Right half (x negative) of a toy's gear case, split at x = 0. Points are (y back, z up) in mm.

- Running shafts, 2 mm at their bearings: lengthwise at x 0, z 25.5; upright at x 0, y 28.5.
- Motor: 25 long, 20 wide, 15 high; axis z 35.5, front face y 113.5.
- Fixed shafts standing in this half: 2 mm at (66, 34.5), 2.5 at (77.4, 33.2), 3 at (87.4, 43). Their pressed ends are knurled, 0.2 over on the diameter.
- Lifting arm with a 7.2 bore pivots at (100, 38), x -10.3 to -13.3.
- Leg pin, 2.5 mm: (56, 29).
- Left half: 4.66 sockets at (51, 33.3), (110.5, 47.7), (101, 19.1), with pilots for 2.3 × 8 screws. It also holds the far ends of the 2 and 3 mm fixed shafts.
- Base clamps it round a 4.6 boss at x -18.5, y 108.5, between z 16 and 18.2.
- Deck opening: x -7.9 up to y 36, -8.7 up to y 61, -10.3 up to y 95.8, -15.6 up to y 104, -14.3 up to y 116; behind that the motor's end of the case rises into the hollow rear of the base, under a roof at z 45.
- Cam load on the 3 mm shaft: 55 N.
- 150,000 yearly.

This half should serve as the assembly tray: it lies open side up in a nest, takes the train, and the other half closes it. The nest must clear the foot and the trunnion, which stand 11.5 and 3.5 mm out from the wall. ABS suits that, being stiff, tough and good for pressed pins. It is injection moulded with 1.3 mm walls.

Both running shafts lie on the split, so their bearings are half-round grooves of 2.16 mm and the shafts simply drop in. Ribs carry these grooves across the case. The three fixed shafts stand in bosses with bores 0.02 mm under size; the cam's is gripped over its last 3 mm.

The motor is 20 mm wide, as wide as the whole case, so its round side sits in a window in the wall.

Each screw tower ends in a 4.6 mm spigot, 1 mm high, that locates the left half within 0.06 mm. The screw heads sink in from this side.

A cored 7 mm trunnion reaches x -13.5 and carries the arm. The foot for the base is an open fork, stiffened by two small ribs.

The model, in FreeCAD:

```python
"""Right gearbox. Holds the three fixed shafts; a spigot on each screw tower locates the left half."""

from math import acos, atan2, cos, degrees, hypot, radians, sin, tan
import FreeCAD as App
import Part
from FreeCAD import Vector


def polar(centre, radius, angle):
    return centre[0] + radius * cos(radians(angle)), centre[1] + radius * sin(radians(angle))


def bearing(a, b):
    return degrees(atan2(b[1] - a[1], b[0] - a[0]))


def gap(a, b):
    return hypot(b[0] - a[0], b[1] - a[1])


def both(half):
    """A symmetric outline from its half at x >= 0."""
    return [*half, *[(-p[0], *p[1:]) for p in half[::-1] if p[0]]]


DRAFT = 1
PIN_DRAFT = 0.6
CLEAR_D = 2.6
BOSS_D = 4.6
HEAD_ROOM_D = 4.8
TOWER_D = 7.2
SEAT = 2
SPIGOT, LEAD_IN = 1, 0.25  # a spigot stands so deep in its seat; the chamfer at the mouth of a bore
THIN_D = 2
PIN_D = 2.5
THICK_D = 3
TIGHT = 0.02
JOURNAL = 0.16
GLUE = 0.06
HOOD_AXIS, ANKLE = (100, 38), (56, 29)
FOOT_AT, FOOT_LOW, FOOT_TOP = (18.5, 108.5), 16, 18.2  # the rear base screws clamp the gearbox's two feet
MODULE = 0.5
PINION_T = 8
LAY_T = 32
WORM_WHEEL_T = 24
STEP_T = 10
IDLER_T = 36
LAST_T = 12
CAM_T = 44
BOX_HALF, HUMP_HALF, BOX_WALL, BOX_FLOOR = 10, 8.4, 1.3, 21.9
LAY_Z = 25.5
WORM_R = 3
MOTOR_Y, MOTOR_Z = 113.5, LAY_Z + MODULE * (PINION_T + LAY_T) / 2
WORM_WHEEL_AXIS, CAM_AXIS = (66, LAY_Z + WORM_R + MODULE * WORM_WHEEL_T / 2), (87.4, 43)
FIRST_SPAN, SECOND_SPAN, WHOLE_SPAN = MODULE * (STEP_T + IDLER_T) / 2, MODULE * (LAST_T + CAM_T) / 2, gap(WORM_WHEEL_AXIS, CAM_AXIS)
IDLER_AXIS = polar(WORM_WHEEL_AXIS, FIRST_SPAN,
                   bearing(WORM_WHEEL_AXIS, CAM_AXIS) - degrees(acos((FIRST_SPAN**2 + WHOLE_SPAN**2 - SECOND_SPAN**2) / (2 * FIRST_SPAN * WHOLE_SPAN))))
BOX_SCREWS = [(51, 33.3), (110.5, 47.7), (101, 19.1)]
GEAR_PIN_X, IDLER_X = (-8.4, 4), (-9.8, -5.5, 1.3)  # the ends of the worm wheel's pin; the tip, shoulder and head of the idler's
CAM_X = 2.8
CAM_HIGH = 5
CAM_GEAR_W, CAM_HUB_D, CAM_SHAFT_X, CAM_GRIP = 4.9, 6.4, (-8.7, 9.8), 3  # the fixed shaft's right end is pressed in so far
CAM_FACES = {1: CAM_X + CAM_HIGH + 0.15, -1: CAM_X - CAM_GEAR_W - 0.15}  # of the boss in each half
TURRET_Y = 28.5
CROWN_BACK = 4
CROWN_FLOAT = 0.06
NOSE_LOW, NOSE_TOP, NOSE_R = 19, 27.5, 7.5
NOSE_STUDS = [(TURRET_Y, NOSE_TOP, 13, 0.3), (TURRET_Y, NOSE_TOP, 4.4, 0.6), (33, 29.8, 2, 0.25)]  # y, z, diameter, height
ARM_OUT = 13.3
TRUNNION_D = 7
LEVER_OUT = 14.9


def spot(axis, u, v, w):
    """The point at w along an axis and (u, v) across it."""
    return Vector(*{"x": (w, u, v), "y": (u, w, v), "z": (u, v, w)}[axis])


def rect(u0, u1, v0, v1, r=0):
    return [(u0, v0, r), (u1, v0, r), (u1, v1, r), (u0, v1, r)]


def corners(points):
    """Each corner of an outline (u, v, radius), with the unit ways to its two neighbours."""
    for k, p in enumerate(points):
        here = Vector(p[0], p[1], 0)
        last, following = points[k - 1], points[(k + 1) % len(points)]
        back = Vector(last[0], last[1], 0) - here
        on = Vector(following[0], following[1], 0) - here
        back.normalize()
        on.normalize()
        yield here, back, on, p[2] if len(p) > 2 else 0


def inset(points, by):
    """The outline moved inward."""
    turn = 1 if sum(a[0] * b[1] - a[1] * b[0] for a, b in zip(points, [*points[1:], points[0]])) > 0 else -1
    out = []
    for here, back, on, r in corners(points):
        first, second = Vector(back.y, -back.x, 0) * turn, Vector(-on.y, on.x, 0) * turn
        p = here + (first + second) * (by / (1 + first.dot(second)))
        out.append((p.x, p.y, r and max(r - (by if on.cross(back).z * turn > 0 else -by), 0.2)))
    return out


def outline(points, axis, at):
    """A closed wire of lines and corner arcs across an axis."""
    ends, edges = [], []
    for here, back, on, r in corners(points):
        if r:
            half = back.getAngle(on) / 2
            middle = back + on
            middle.normalize()
            a, b, c = (spot(axis, p.x, p.y, at) for p in (here + back * (r / tan(half)), here + middle * (r / sin(half) - r),
                                                          here + on * (r / tan(half))))
            ends.append((a, c, [Part.Arc(a, b, c).toShape()]))
        else:
            a = spot(axis, here.x, here.y, at)
            ends.append((a, a, []))
    for (_, leave, arc), (reach, _, _) in zip(ends, [*ends[1:], ends[0]]):
        edges += [*arc, Part.LineSegment(leave, reach).toShape()]
    return Part.Wire(edges)


def pad(points, axis, start, end, draft=DRAFT):
    """An outline extruded along an axis; it narrows by the draft from start to end."""
    if not draft:
        return Part.Face(outline(points, axis, start)).extrude(spot(axis, 0, 0, end - start))
    return Part.makeLoft([outline(points, axis, start), outline(inset(points, abs(end - start) * tan(radians(draft))), axis, end)], True, True)


def peg(at, d, axis, start, end, draft=PIN_DRAFT):
    """A round boss or hole, d across at its start."""
    base, way, length = spot(axis, *at, start), spot(axis, 0, 0, end - start), abs(end - start)
    if not draft:
        return Part.makeCylinder(d / 2, length, base, way)
    return Part.makeCone(d / 2, d / 2 - length * tan(radians(draft)), length, base, way)


def hole(at, d, axis, start, end):
    """A straight hole for a shaft or a screw."""
    return peg(at, d, axis, start, end, 0)


def bore(at, d, axis, mouth, floor):
    """A hole with a lead-in, for a shaft that is pressed or pushed in."""
    neck = mouth + (LEAD_IN if floor > mouth else -LEAD_IN)
    return peg(at, d + 2 * LEAD_IN, axis, mouth, neck, 45).fuse(hole(at, d, axis, neck, floor))


def screw_tower(at, axis, outside, top):
    """The hollow tower that takes a screw's head, from the outside of a shell to the joint face."""
    return peg(at, TOWER_D, axis, top, outside, -PIN_DRAFT)


def screw_way(at, axis, outside, top):
    """Head room and clearance hole in such a tower and its spigot."""
    way = 1 if top > outside else -1
    return [peg(at, HEAD_ROOM_D, axis, top - way * SEAT, outside, -PIN_DRAFT),
            hole(at, CLEAR_D, axis, top - way * (SEAT + 1), top + way * (SPIGOT + 0.1))]


BOX = [(20, NOSE_LOW), (43, NOSE_LOW), (46, BOX_FLOOR), (97.2, BOX_FLOOR), (97.2, 15.3, 3), (113.4, 15.3, 2), (113.4, 26.5), (142, 26.5, 2), (142, 44.5, 2),
       (114.5, 44.5), (114.5, 51.4, 3), (107.5, 51.4),
       (101.5, 64.2, 14), (74, 64.2, 14), (65.6, 48), (63.5, 43.8), (52, 39.8, 8), (44.6, 34.6, 6), (44.6, 29.8), (31, 29.8), (31, NOSE_TOP), (20, NOSE_TOP)]
BOX_PLAN = both([(NOSE_R, TURRET_Y - NOSE_R, NOSE_R - 0.1), (NOSE_R, 37), (HUMP_HALF, 40), (HUMP_HALF, 61.5), (BOX_HALF, 63), (BOX_HALF, 150)])


def chevrons(side):
    """Two grooves on the hump, which a core from the front forms."""
    return [pad([(0, z), (side * 3.8, z + 1.9), (side * 3.8, z + 3), (0, z + 1.1)], "y", 5, 54, 0).cut(pad(inset(BOX, 0.35), "x", 0, side * 11))
            for z in (31.5, 35.3)]


def gearbox_half(side):
    """The half on that side of the lay shaft, with what the two share: bulkheads, split bearings, a forked foot and the hood's trunnion."""
    wall_x, (foot_x, foot_y), fork = side * (BOX_HALF - BOX_WALL), FOOT_AT, (BOSS_D + 0.15) / 2
    body = pad(BOX, "x", 0, side * 11).common(pad(BOX_PLAN, "z", 10, 70, 0))
    studs = [body.translated(Vector(0, 0, high)).common(peg((0, y), d, "z", z - 0.5, z + 1, 3)) for y, z, d, high in NOSE_STUDS]

    # the ribs and screw towers are left standing in the cavity
    cavity = pad(inset(BOX, BOX_WALL), "x", 0, side * 11).common(pad(inset(BOX_PLAN, BOX_WALL), "z", 10, 70, 0))
    ribs = [rect(38, 39.8, 19.5, 29.3), rect(59.9, 61.7, 22.5, 28), rect(108.5, 110.3, 16, 30), rect(111.7, MOTOR_Y - 0.2, 22, 44.3),
            rect(MOTOR_Y + 25.2, MOTOR_Y + 27.4, 27, 44), rect(25.5, 31.5, 19.5, LAY_Z - CROWN_BACK - CROWN_FLOAT), rect(25.5, 31, 25.9, 27)]
    cavity = cavity.cut([*[pad(rib, "x", 0, side * 9.5, -PIN_DRAFT) for rib in ribs],
                         *[screw_tower(at, "x", wall_x + side * 0.3, 0) for at in BOX_SCREWS]])
    half = body.multiFuse(studs).cut(cavity)

    half = half.multiFuse([
        peg(ANKLE, 6.4, "x", side * (HUMP_HALF - 1), side * 3, DRAFT),
        peg(WORM_WHEEL_AXIS, 4.8, "x", wall_x + side * 0.3, 2.7 if side > 0 else -5.6, DRAFT),
        peg(CAM_AXIS, CAM_HUB_D, "x", wall_x + side * 0.3, CAM_FACES[side], DRAFT),
        peg(HOOD_AXIS, TRUNNION_D, "x", side * (BOX_HALF - 0.2), LEVER_OUT + 0.2 if side > 0 else -ARM_OUT - 0.2),
        pad(rect(foot_y - 4.3, foot_y + 4.3, FOOT_LOW - 0.06, FOOT_TOP + 0.06), "x", side * 9.5, side * (foot_x + 3), PIN_DRAFT),
        *[pad(rect(y - 0.7, y + 0.7, 17, 24), "x", side * 9.5, side * 15, PIN_DRAFT).common(
            pad([(side * 9, FOOT_TOP - 1), (side * 14.8, FOOT_TOP - 1), (side * 14.8, FOOT_TOP + 0.3), (side * 9, 23.3)], "y", y - 1, y + 1, 0))
          for y in (foot_y - 2.9, foot_y + 2.9)]])

    half = half.cut([
        hole((0, LAY_Z), THIN_D + JOURNAL, "y", 37, 112.5), hole((0, TURRET_Y), THIN_D + JOURNAL, "z", 15, 29),
        hole((0, MOTOR_Z), 6.1, "y", 111, MOTOR_Y), hole((0, MOTOR_Z), 10.1, "y", MOTOR_Y + 24, MOTOR_Y + 29),
        pad(rect(MOTOR_Y - 0.09, MOTOR_Y + 25.09, MOTOR_Z - 5.3, MOTOR_Z + 5.3), "x", side * 8, side * 11, 0),
        pad(rect(61.8, 70.5, 21, 23.6), "x", 0, side * 3, 0),
        bore(ANKLE, PIN_D - TIGHT, "x", side * HUMP_HALF, side * 2), peg(HOOD_AXIS, 4, "x", side * 16, side * BOX_HALF),
        pad([(side * (foot_x - fork), foot_y - fork, 2.2), (side * (foot_x + 4), foot_y - fork - 0.1),
             (side * (foot_x + 4), foot_y + fork + 0.1), (side * (foot_x - fork), foot_y + fork, 2.2)],
            "z", FOOT_LOW - 1, FOOT_TOP + 1, 0)])
    return half.cut(chevrons(side))


half = gearbox_half(-1).multiFuse([peg(IDLER_AXIS, 6.4, "x", -9, IDLER_X[1], DRAFT), *[peg(at, BOSS_D, "x", 0, SPIGOT) for at in BOX_SCREWS]])
half = half.cut([
    *[way for at in BOX_SCREWS for way in screw_way(at, "x", -BOX_HALF - 1, 0)],
    bore(WORM_WHEEL_AXIS, THIN_D - TIGHT, "x", -5.6, GEAR_PIN_X[0]), hole(IDLER_AXIS, PIN_D - TIGHT, "x", IDLER_X[1], -11),
    peg(CAM_AXIS, THICK_D + GLUE + 0.04, "x", CAM_FACES[-1], CAM_SHAFT_X[0] + CAM_GRIP),
    bore(CAM_AXIS, THICK_D - TIGHT, "x", CAM_FACES[-1], CAM_SHAFT_X[0])])

result = half.removeSplitter()
Part.show(result)
```
